Four of these stand inside each dry cabinet and carry its shelf rails, so 2,400 are needed a year. Heights run from the cabinet's mid-height.

- It stands between two frame bars: the lower bar's top is at -515 mm, the upper bar's underside at +515 mm. Their inner faces lie in one plane.
- Each bar has a 3.3 mm hole in that face, at ±520 mm, on the upright's centre line.
- Behind the plane there are 15 mm of free depth.
- Rails hang in it by hooks 8 mm wide and 2 mm thick. Behind the upright's face a hook rises 6 mm, and its throat is 1.6 mm. Rails are tilted in by hand.
- Rail height must change in steps of 40 mm or less over nearly the full height.
- Load: 400 N downward in all, from four rails.
- Dry air, wiped with water; fingers touch it.

Strength in plain compression is easy; buckling decides the shape. A flat strip of this sheet, 22 mm wide and 1,029 mm long, would buckle at about 6 N. Folding 12 mm legs back along both sides raises this to about 1,100 N, against 400 N.

I use 1.21 mm stainless 304, which fits the 1.6 mm hook throat and needs no coating. The strip is laser cut with all its slots and then folded.

There are 34 slots at 30 mm pitch. Each is 9 mm wide and 3.5 mm high, which gives the hook room to tilt in.

The legs stand on the lower bar and carry the load there, with 1 mm of play at the top. The web runs on as a 16 mm wide tab at each end and lies flat on the bar's inner face. An upright slot in each tab, 3.4 x 5 mm, takes a rivet and lets the height settle, so the rivet locates and the bar carries.

CAD program (build123d, mm):

```python
"""Upright."""

from build123d import *

HEIGHT = 1080
TUBE = 25
LONG = HEIGHT - 2 * TUBE
UPRIGHT_W = 22
SLOT_PITCH = 30
SLOTS = 34
FIRST_SLOT = 47
UPRIGHT_LEG, UPRIGHT_T, UPRIGHT_PLAY, SLOT_W, SLOT_H = 12, 1.21, 1, 9, 3.5  # it stands on the base bar, with play at the top
TAB_W, TAB_L, TAB_R, TAB_HOLE_IN, TAB_HOLE_W, TAB_HOLE_L = 16, 12, 2, 20, 3.4, 5
BEND_R = 1.25
SLOT_ZS = [FIRST_SLOT + SLOT_H / 2 + k * SLOT_PITCH - HEIGHT / 2 for k in range(SLOTS)]


def folded(width, legs, thickness):
    """Sheet folded to a U: its back on y = 0, its legs toward -y."""
    with BuildSketch() as section:
        with Locations((0, -legs)):
            RectangleRounded(width, 2 * legs, BEND_R + thickness)
            RectangleRounded(width - 2 * thickness, 2 * (legs - thickness), BEND_R, mode=Mode.SUBTRACT)
        Rectangle(width, legs, align=(Align.CENTER, Align.MAX), mode=Mode.INTERSECT)
    return section.sketch


with BuildPart() as upright:
    with BuildSketch(Plane.XY.offset(-LONG / 2)):
        add(folded(UPRIGHT_W, UPRIGHT_LEG, UPRIGHT_T))
    extrude(amount=LONG - UPRIGHT_PLAY)
    with BuildSketch(Plane.XZ):  # the web runs on as a tab at each end
        RectangleRounded(TAB_W, LONG + 2 * TAB_L, TAB_R)
    extrude(amount=UPRIGHT_T)
    with BuildSketch(Plane.XZ):
        with Locations([(0, z) for z in SLOT_ZS]):
            Rectangle(SLOT_W, SLOT_H)
        with GridLocations(0, HEIGHT - 2 * TAB_HOLE_IN, 1, 2):
            SlotOverall(TAB_HOLE_L, TAB_HOLE_W, rotation=90)
    extrude(amount=UPRIGHT_T, mode=Mode.SUBTRACT)

result = upright.part
```
